Eight pistons of a pipette hang on one bar, and a single ground stainless rod, Ø2.98, guides that bar. We need the bush in which the rod slides. Its play decides how far the bar can tilt: at the outer pistons, 31.5 mm from the rod, tilt may cost no more than 0.5 µl. Each piston displaces 19.6 µl per mm.

Take the lower face of the surrounding stem as zero. The stem, Ø14 in glass-filled PPS, can hold the bush from 0 to 7 mm. Above that the stem is hollow, and a return spring with an inside diameter of 5.6 mm surrounds the bush. The piston bar rises to 0, and a washer on the rod comes down to 35 mm. The rod strokes 18 mm.

The bush goes through the autoclave with the head, 121 °C for 20 minutes. Plan for 5,000 a year.

Length does the work here. A Ø3 bore gives the rod 0.02 mm of play, and over 32 mm that tilts the outer pistons by 0.02/32 × 31.5 = 0.02 mm, or 0.4 µl. A 10 mm bush would give 1.2 µl and miss the limit. At 32 mm the top still stays 3 mm below the washer.

Phosphor bronze runs well against a stainless rod and withstands steam. The bush is turned from drawn Ø5 bar and its bore reamed right through, since the fit with the rod is what counts. An ordinary H7 hole won't do: at 3.010 mm it gives 0.03 mm of play and 0.58 µl, over the limit. Ø3 is therefore the bore's upper limit, and it is reamed to between 2.990 and 3.000 mm. If the rod is ground no more than 0.005 mm under its Ø2.98, the play stays within 0.025 mm and the loss within 0.48 µl. Ø5 leaves 0.3 mm all round inside the spring, and 1 mm of wall.

Only the lowest 7 mm sit in the stem, which is moulded round them. A groove there, 1.5 mm wide and 0.4 mm deep, fills with plastic and stops the bush from creeping along its axis. It starts 2 mm from the end, and 0.6 mm of wall remains under it.

The model, in CadQuery:

```python
"""Guide bush."""

import cadquery as cq

GUIDE = 3
KEY_Z = 2
BUSH, BUSH_LENGTH, BUSH_GROOVE, BUSH_GROOVE_WIDTH = 5, 32, 4.2, 1.5


def make_ring(bore, outside, low, top):
    return (
        cq.Workplane("XY", origin=(0, 0, low))
        .circle(outside / 2)
        .circle(bore / 2)
        .extrude(top - low)
    )


# the groove keys it in the stem
bush = make_ring(GUIDE, BUSH, 0, BUSH_LENGTH).cut(
    make_ring(BUSH_GROOVE, BUSH, KEY_Z, KEY_Z + BUSH_GROOVE_WIDTH)
)

result = bush
```
